- Turns the wheel, and holds one end of three cranks. Heights are from the hub's face; crank 1 is at 0°.
- Hub: 24 mm pilot, 5 long; nine M8 on an 84 mm circle at 60°, 180° and 300°, each ±0° and ±22°.
- Lip seal runs on 105 mm, at 2 to 10.
- 32 balls of 8 mm on a 106.6 mm circle at 19.5, contact 40°, thrust toward the hub. No inner ring is supplied.
- Three 32 mm bearing cups at radius 30, pushing toward the hub at 13.75; 7 mm caps close their bores.
- Two discs, each 12 mm thick, turn between 26 and 50.3. Their windows, orbiting 1.8 mm, are triangles rounded at 8.1 mm about radii 25.5 (60°) and 34.5 (60° ±9.5°), three times, with edges chamfered 0.5 mm.
- A plate lands at 50.3, with M6 screws at the 34.5 corners and 4 × 24 taper pins at the 25.5 corners.
- Fixed pin ends: radius 48 outward, at 26.1, chamfered 0.5 mm.
- 570 N m peak, 960 N m tilt; 3,000 a year.

The plate's screws and pins lie over the disc windows, so three pillars rise there. Their corners are rounded at 6 mm: 8.1 less the 1.8 mm orbit leaves 0.3 mm clear. A 0.7 mm fillet eases each root. A window's chamfered edge comes within 0.3 + 0.5 = 0.8 mm of the pillar, so a disc lying on the carrier's face clears this fillet by 0.1 mm, but rides 0.02 mm up one of 1 mm.

Forging in C45 brings the pillars up with the body and saves cutting them from a full block. The part is then turned and milled from both sides.

With no inner ring supplied, the balls run on the carrier. The race comes in to a radius of 49.3 mm and the crank bores reach 46, which leaves 3.3 mm of wall. Race and seal land are induction hardened, and race and crank bores are ground together with the plate.

The crank bores run straight through, with a circlip groove to take each cup's thrust. The rim is chamfered 1.5 mm to clear the fixed pin ends. M8 threads are 11 mm deep, M6 threads 12 mm. A spot mark on one pillar shows how the plate goes on.

The part in FreeCAD (millimetres):

```python
"""Output carrier."""

import math
import FreeCAD as App
import Part
from FreeCAD import Vector


def polar(radius, angle):
    return radius * math.cos(math.radians(angle)), radius * math.sin(math.radians(angle))


BREAK = 0.3  # broken edges
END_PLAY = 0.1  # beside each disc
LEAD_L, LEAD_W = 1.2, 0.6  # lead-in of the seal land
RING_Z0 = 26
SEAL_D = 105
DISC_T = 12
CRANKS, CRANK_R = 3, 30
PILLAR_Z0 = RING_Z0
PILLAR_H = 2 * DISC_T + 3 * END_PLAY
PLATE_Z0, PLATE_Z1 = PILLAR_Z0 + PILLAR_H, 68.5
MID_Z = PILLAR_Z0 + PILLAR_H / 2  # between the discs
RIM_CHAMFER = 1.5  # leaves 0.7 of height under the pins' ends when they drop by their 0.1 of play; the carrier's height scatters by 0.21
PILLAR_ANGLE = 180 / CRANKS
DOWEL_R, SCREW_R, SCREW_SPREAD = 25.5, 34.5, 9.5  # the three corners of pillar and window
PILLAR_CORNER, PILLAR_FILLET = 6, 0.7  # the windows' chamfered edges come within 0.8 of the pillars
SCREW_D = 6
SCREW_THREAD = 12
DOWEL_D, DOWEL_L, DOWEL_TAPER, DOWEL_SUNK = 4, 24, 1 / 50, 3  # ISO 2339 taper pin, named by its small end
DOWEL_Z0 = PLATE_Z1 - DOWEL_SUNK - DOWEL_L
DOWEL_FIT = 0.01  # driven 0.5 past snug, the pin is so much over its seat in both halves
DOWEL_DEPTH, DOWEL_DRILL, DOWEL_DRILLED = 10, DOWEL_D - 0.2, 12  # in the pillar
PILOT_D, PILOT_DEPTH, PILOT_FILLET = 24, 6, 0.8  # H7 recess that centres the wheel hub
HUB_CIRCLE, HUB_SPREAD, HUB_D, HUB_THREAD = 84, 22, 8, 11  # nine M8 for the wheel hub
THREAD_PITCH = {3: 0.5, 5: 0.8, 6: 1, 8: 1.25}
DRILL_POINT = 140
CONTACT_ANGLE = 40
BALL_D = 8
BALL_CIRCLE = 106.6
RACE_R = 4.15  # 0.52 of the ball's diameter
RACE_OUT, RACE_RISE = polar(RACE_R - BALL_D / 2, CONTACT_ANGLE)  # from a ball's centre to that of its race, along the line of contact
RACE_CIRCLE = BALL_CIRCLE + 2 * RACE_OUT
OUTER_BACK = 6.5
LOWER_BALL_Z = RING_Z0 - OUTER_BACK
LOWER_RACE_Z = LOWER_BALL_Z + RACE_RISE
CUP_D = 32
TAPER_T = 10.75
WASHER_T = 1.2
WASHER_SUNK = 0.3  # behind the carrier's faces, which alone guide the discs; a crank's height scatters by 0.24
BORE_CLIP_D, BORE_CLIP_T, BORE_CLIP_W = 33.7, 1.2, 1.3  # DIN 472 32: groove, ring, groove width
SHOULDER_Z = PILLAR_H / 2 + WASHER_SUNK  # from the crank's middle to each throw's end
CONE_Z = SHOULDER_Z + WASHER_T  # and to each cone's back
LOWER_CLIP_Z0 = MID_Z - CONE_Z - TAPER_T - BORE_CLIP_T  # each circlip bears on the far wall of its groove
DOT_D = 1.3
CRANK_ANGLES = [k * 360 / CRANKS for k in range(CRANKS)]
PILLAR_ANGLES = [angle + PILLAR_ANGLE for angle in CRANK_ANGLES]
CRANK_AT = [polar(CRANK_R, angle) for angle in CRANK_ANGLES]
DOWEL_AT = [polar(DOWEL_R, angle) for angle in PILLAR_ANGLES]
SCREW_AT = [polar(SCREW_R, angle + side * SCREW_SPREAD) for angle in PILLAR_ANGLES for side in (-1, 1)]
MATCH_AT = polar(SCREW_R, PILLAR_ANGLE)
HUB_AT = [polar(HUB_CIRCLE / 2, angle + side * HUB_SPREAD) for angle in PILLAR_ANGLES for side in (-1, 0, 1)]


def corners(angle):
    """Corner centres of the pillar at that angle, anticlockwise."""
    return [polar(DOWEL_R, angle), polar(SCREW_R, angle - SCREW_SPREAD), polar(SCREW_R, angle + SCREW_SPREAD)]


def triangles(radius, z):
    """The three rounded triangles between the cranks."""
    faces = []
    for angle in PILLAR_ANGLES:
        points = [Vector(x, y, z) for x, y in corners(angle)]
        faces.append(Part.Face(Part.makePolygon(points + points[:1])).makeOffset2D(radius))
    return faces


def section_line(*points):
    """A line through (radius, height) points."""
    return Part.makePolygon([Vector(r, 0, z) for r, z in points])


def section_arc(*points):
    """An arc through three (radius, height) points."""
    return Part.Arc(*[Vector(r, 0, z) for r, z in points]).toShape()


def turned(wire):
    """A closed half section, revolved about Z."""
    return Part.Face(wire).revolve(Vector(0, 0, 0), Vector(0, 0, 1), 360)


def tap_drill(d):
    return round(d - THREAD_PITCH[d], 1)


def drilled_depth(d, thread):
    """How deep the tap drill's full diameter goes under a blind thread."""
    return thread + 3 * THREAD_PITCH[d]


def blind_hole(d, depth, drill_d, drill_depth, taper=0):
    """A countersunk thread or fitted hole with its drilled end, from z = 0 downward."""
    point = drill_d / 2 / math.tan(math.radians(DRILL_POINT / 2))
    return turned(section_line(
        (0, 0), (d / 2 + BREAK, 0), ((d - taper * BREAK) / 2, -BREAK), ((d - taper * depth) / 2, -depth), (drill_d / 2, -depth),
        (drill_d / 2, -drill_depth), (0, -drill_depth - point), (0, 0)))


def tapped_hole(d, thread):
    return blind_hole(d, thread, tap_drill(d), drilled_depth(d, thread))


def through_bore(d, length, lead):
    """A bore from z = 0 upward, with a lead-in at each end."""
    r = d / 2
    return turned(section_line(
        (0, 0), (r + lead, 0), (r, lead), (r, length - lead), (r + lead, length), (0, length), (0, 0)))


def dowel_seat(z):
    """The diameter of a taper pin's seat at that height."""
    return DOWEL_D - DOWEL_FIT + DOWEL_TAPER * (z - DOWEL_Z0)


land, low = SEAL_D / 2, RACE_CIRCLE / 2 - RACE_R
race_end = LOWER_RACE_Z - math.sqrt(RACE_R ** 2 - (RACE_CIRCLE / 2 - land) ** 2)  # where the race meets the seal land
race_x, race_z = polar(RACE_R, 225)
pilot_x, pilot_z = PILOT_D / 2 - PILOT_FILLET, PILOT_DEPTH - PILOT_FILLET  # centre of the recess's fillet
fillet_x, fillet_z = polar(PILOT_FILLET, 45)
carrier = turned(Part.Wire([
    section_line((0, PILOT_DEPTH), (pilot_x, PILOT_DEPTH)),
    section_arc((pilot_x, PILOT_DEPTH), (pilot_x + fillet_x, pilot_z + fillet_z), (PILOT_D / 2, pilot_z)),
    section_line((PILOT_D / 2, pilot_z), (PILOT_D / 2, BREAK), (PILOT_D / 2 + BREAK, 0),
                 (land - LEAD_W, 0), (land, LEAD_L), (land, race_end)),
    section_arc((land, race_end), (RACE_CIRCLE / 2 + race_x, LOWER_RACE_Z + race_z), (low, LOWER_RACE_Z)),
    section_line((low, LOWER_RACE_Z), (low, PILLAR_Z0 - RIM_CHAMFER), (low - RIM_CHAMFER, PILLAR_Z0),
                 (0, PILLAR_Z0), (0, PILOT_DEPTH)),
]))

# Pillars
pillars = [face.extrude(Vector(0, 0, PILLAR_H)) for face in triangles(PILLAR_CORNER, PILLAR_Z0)]
carrier = carrier.fuse(pillars).removeSplitter()
# the rim's circle, at the same height as the pillars' feet, is far longer than their edges
feet = [e for e in carrier.Edges if abs(e.CenterOfMass.z - PILLAR_Z0) < 0.01 and e.Length < 50]
carrier = carrier.makeFillet(PILLAR_FILLET, feet)
carrier = carrier.makeChamfer(BREAK, [e for e in carrier.Edges if abs(e.CenterOfMass.z - PLATE_Z0) < 0.01])

# Crank bores with their circlip grooves
bore = through_bore(CUP_D, PILLAR_Z0, BREAK)
for x, y in CRANK_AT:
    carrier = carrier.cut(bore.translated(Vector(x, y, 0)))
    carrier = carrier.cut(Part.makeCylinder(BORE_CLIP_D / 2, BORE_CLIP_W, Vector(x, y, LOWER_CLIP_Z0)))

# Threads, taper seats and match dot for the plate
screw_hole = tapped_hole(SCREW_D, SCREW_THREAD)
dowel_hole = blind_hole(dowel_seat(PLATE_Z0), DOWEL_DEPTH, DOWEL_DRILL, DOWEL_DRILLED, DOWEL_TAPER)
holes = [screw_hole.translated(Vector(x, y, PLATE_Z0)) for x, y in SCREW_AT]
holes += [dowel_hole.translated(Vector(x, y, PLATE_Z0)) for x, y in DOWEL_AT]
holes.append(Part.makeCone(0, DOT_D / 2, DOT_D / 2, Vector(*MATCH_AT, PLATE_Z0 - DOT_D / 2)))

# Threads for the wheel hub
hub_hole = tapped_hole(HUB_D, HUB_THREAD).rotated(Vector(0, 0, 0), Vector(1, 0, 0), 180)
holes += [hub_hole.translated(Vector(x, y, 0)) for x, y in HUB_AT]
carrier = carrier.cut(holes)

result = carrier
Part.show(result)
```
